Job: give two carriage screws something to hold on to behind a jaw beam. The carriage sits 16 mm behind the beam's middle, so its rear screws miss the beam.

Datum is the top edge of the beam's rear wall, on the carriage's centreline. The beam is a 60 mm square steel tube, wall 4, corner radius 6. A 3 mm seat plate is welded on over beam and ledge, its underside level with the datum. The two M6 screws come down through threaded holes in it at 28.5 each side and 8.5 behind the wall, and reach 8 mm below it.

Every grip pulls these screws with about 2 kN each, so think of fatigue in the thin wall. Space behind and below is open. We build 24 a year.

The screws pull 4 kN in all, 8.5 mm behind the wall, so the ledge tries to rotate with 34 N m. What matters is where that moment enters a wall only 4 mm thick. Over a height of 50 mm the couple is 680 N, and its lower end acts close to the tube's bottom corner, where the wall is well supported. A ledge of half that height would pull with 1,360 N near the middle of the free wall and flex it at every grip.

So it is a block sawn from 50 × 20 S235 flat, 70 mm long, welded all round. The holes are blind: 12 mm of M6 thread in a 15 mm drilling, ample for screws that reach 8. They are drilled and tapped through the seat plate once it is welded on, so that each screw runs in one unbroken thread.

The model, in CadQuery:

```python
"""Carriage ledge. Welded all round behind the beam, it bears the seat plate's overhang and takes the carriage's rear screws.
It reaches down to the tube's lower corner, so that the grip doesn't flex the thin rear wall."""

import cadquery as cq

PITCH = {3: 0.5, 4: 0.7, 5: 0.8, 6: 1, 8: 1.25, 10: 1.5, 12: 1.75}
DRILL_POINT = 0.3  # length of a 118 degree point, in diameters
CARRIAGE_W = 70
CARRIAGE_SCREW = 6
CARRIAGE_SCREW_X = 57
CARRIAGE_SCREW_Y = 45
NEAR_FACE = -140
NEAR_W = 60
LEDGE_W, LEDGE_H = 20, 50
LEDGE_THREAD, LEDGE_DRILL = 12, 15  # depths of the blind holes
NEAR_CARRIAGE_Y = -94
SIDES = (-1, 1)


def grid(across, along, x=0, y=0):
    """The four corners of a hole pattern."""
    return [(x + i * across / 2, y + j * along / 2) for i in SIDES for j in SIDES]


CARRIAGE_HOLES = grid(CARRIAGE_SCREW_X, CARRIAGE_SCREW_Y)
LEDGE_HOLES = [(x, NEAR_CARRIAGE_Y - NEAR_FACE - NEAR_W + y) for x, y in CARRIAGE_HOLES if y > 0]

core = CARRIAGE_SCREW - PITCH[CARRIAGE_SCREW]
point = cq.Solid.makeCone(core / 2, 0, DRILL_POINT * core, dir=cq.Vector(0, 0, -1))
points = (
    cq.Workplane("XY", origin=(0, 0, -LEDGE_DRILL))
    .pushPoints(LEDGE_HOLES)
    .eachpoint(lambda loc: point.moved(loc), True)
)

ledge = (
    cq.Workplane("XY")
    .box(CARRIAGE_W, LEDGE_W, LEDGE_H, centered=(True, False, False))
    .translate((0, 0, -LEDGE_H))
    .pushPoints(LEDGE_HOLES)
    .cboreHole(core, CARRIAGE_SCREW, LEDGE_THREAD, LEDGE_DRILL)
    .cut(points)
)

result = ledge
```
